We need 800 tyres a year for a two-wheel maze robot that starts, stops and spins on a smooth black floor indoors.

The tyre sits on an aluminium hub: a seat 25 mm across and 20 mm wide, between two flanges of 27 mm diameter. It is pushed on from the inboard side, over one flange, and must be replaceable by hand. The axle is 16.5 mm above the floor, so mould it 33 mm across.

Each wheel carries 1.7 N. The tread should grip as well as it can, up to a friction of about 1, which means 0.028 N m at the hub. The tyre must not creep round on its seat at that torque.

A set screw in the hub lies 3.5 mm outboard of the tyre's inner edge. A 1.5 mm hex key has to reach it with the tyre in place.

Grip and stretch both call for a soft rubber. Silicone of about Shore A 40 passes over the 27 mm flange with 11% stretch. It is pressed in a two-part mould.

The bore is 24.4 mm, so the tyre sits on its seat with 0.6 mm of stretch. With a modulus of about 1.7 MPa that presses at roughly 0.011 MPa on 1,570 mm², or 17 N. At friction 0.5 and 12.5 mm radius it holds 0.11 N m, four times the skid torque. On the hub the tyre grows to about 33.4 mm across.

It is 20 mm wide and fills the space between the flanges. The outboard end of the bore goes over the flange first, so it has a 1 mm lead-in. The tread's edges are rounded to 1.2 mm.

A 2 mm hole through one side, 3.5 mm from the inner edge, lets the hex key in. A side pin in the mould forms it.

The model, in CadQuery:

```python
"""Tyre. Drawn as moulded; stretched on the hub it is about 0.5 larger across"""

import cadquery as cq

TYRE_D, TYRE_W, TYRE_R = 33, 20, 1.2
HUB_FLANGE_W = 1
HUB_SEAT_D, TYRE_STRETCH = 25, 0.6  # at Shore A 40 it grips with four times the torque at which it skids
SET_SCREW_Z = 4.5
TYRE_LEAD_IN = 1
KEY_HOLE_D = 2  # through one side of the tyre, from bore to tread, for the 1.5 mm key of the set screw

result = (
    cq.Workplane("XY")
    .circle(TYRE_D / 2)
    .extrude(TYRE_W)
    .edges("%CIRCLE")
    .fillet(TYRE_R)
    .cut(cq.Workplane("XY").circle((HUB_SEAT_D - TYRE_STRETCH) / 2).extrude(TYRE_W))
    .faces(">Z")
    .edges(cq.selectors.RadiusNthSelector(0))
    .chamfer(TYRE_LEAD_IN)
    .cut(
        cq.Workplane("YZ", origin=(0, 0, SET_SCREW_Z - HUB_FLANGE_W))
        .circle(KEY_HOLE_D / 2)
        .extrude(TYRE_D)
    )
)
```
